Please design the upright for a model excavator's mast. Two identical ones stand side by side, 20 mm between axes, and the boom, 9.5 mm wide, swings between them. That makes 8,000 a year.

Measured from the foot, on the upright's axis:
- A glued peg of 5 mm rod stands 10 mm up from the base board.
- A 5 mm pivot dowel crosses at 100 mm. It must go in under a thumb and stay still while the boom turns on it.
- A block 10 mm high is glued against the inner face at the foot.

If the boom is blocked and a pupil pushes hard, the dowel pulls forward and up with up to 25 N, shared by the pair. The dowel's retaining rings sit against the outer faces, which may lie at most 17 mm from the mast's middle plane. Pupils glue it up by hand, indoors.

Two holes at right angles, one across the head and one up the foot, rule out cutting this from sheet in one pass. It is a pine stick, 10 x 10 mm and 110 long, crosscut and drilled in a jig.

At 20 mm spacing, 10 mm sticks leave a 10 mm gap, so the boom has 0.25 mm on each side. The outer faces lie 15 mm from the middle plane.

If the whole pull acted forward, each post would take 12.5 N at 90 mm above the glued block: 1,125 N mm on a section of 160 mm³ round the peg's socket, or 7 MPa. Pine carries that easily.

The pivot hole is 5.0 mm, a thumb push for the dowel, with a 0.3 mm lead-in at both mouths. It leaves 2.5 mm of wood on each side and 7.5 above. The foot socket is 5.1 mm and 11 deep, so the foot closes on the board before a 10 mm peg reaches the end of the hole, with 1 mm left for glue.

The part in OpenSCAD (millimetres):

```openscad
// Post.

$fn = 96;

STICK = 10;
DOWEL_D = 5;
PUSH_D = DOWEL_D;  // a pivot dowel goes in under a thumb
SLIP_D = 5.1;  // takes a peg with glue
LEAD_IN = 0.3;  // at the mouths of dowel holes and on the ends of dowels
DRILL_POINT = 118;
POST_L = 110;
POST_PIVOT = 100;
POST_SOCKET = 11;  // takes a peg
eps = 0.01;

// Across a stick along y, with a lead-in at both mouths.
module dowel_hole(d, width = STICK) {
    r = d / 2;
    face = width / 2;
    rotate([90, 0, 0])
        rotate_extrude()
            polygon([
                [0, -face - eps],
                [r + LEAD_IN, -face - eps],
                [r + LEAD_IN, -face],
                [r, LEAD_IN - face],
                [r, face - LEAD_IN],
                [r + LEAD_IN, face],
                [r + LEAD_IN, face + eps],
                [0, face + eps]
            ]);
}

function drill_point(d) = d / 2 / tan(DRILL_POINT / 2);

// Down from its mouth at the origin, with a lead-in, ending in the drill's point.
module blind_hole(d, depth) {
    r = d / 2;
    rotate_extrude()
        polygon([
            [0, -depth - drill_point(d)],
            [r, -depth],
            [r, -LEAD_IN],
            [r + LEAD_IN, 0],
            [r + LEAD_IN, eps],
            [0, eps]
        ]);
}

difference() {
    translate([-STICK / 2, -STICK / 2, 0])
        cube([STICK, STICK, POST_L]);
    rotate([180, 0, 0])
        blind_hole(SLIP_D, POST_SOCKET);
    translate([0, 0, POST_PIVOT])
        dowel_hole(PUSH_D);
}
```
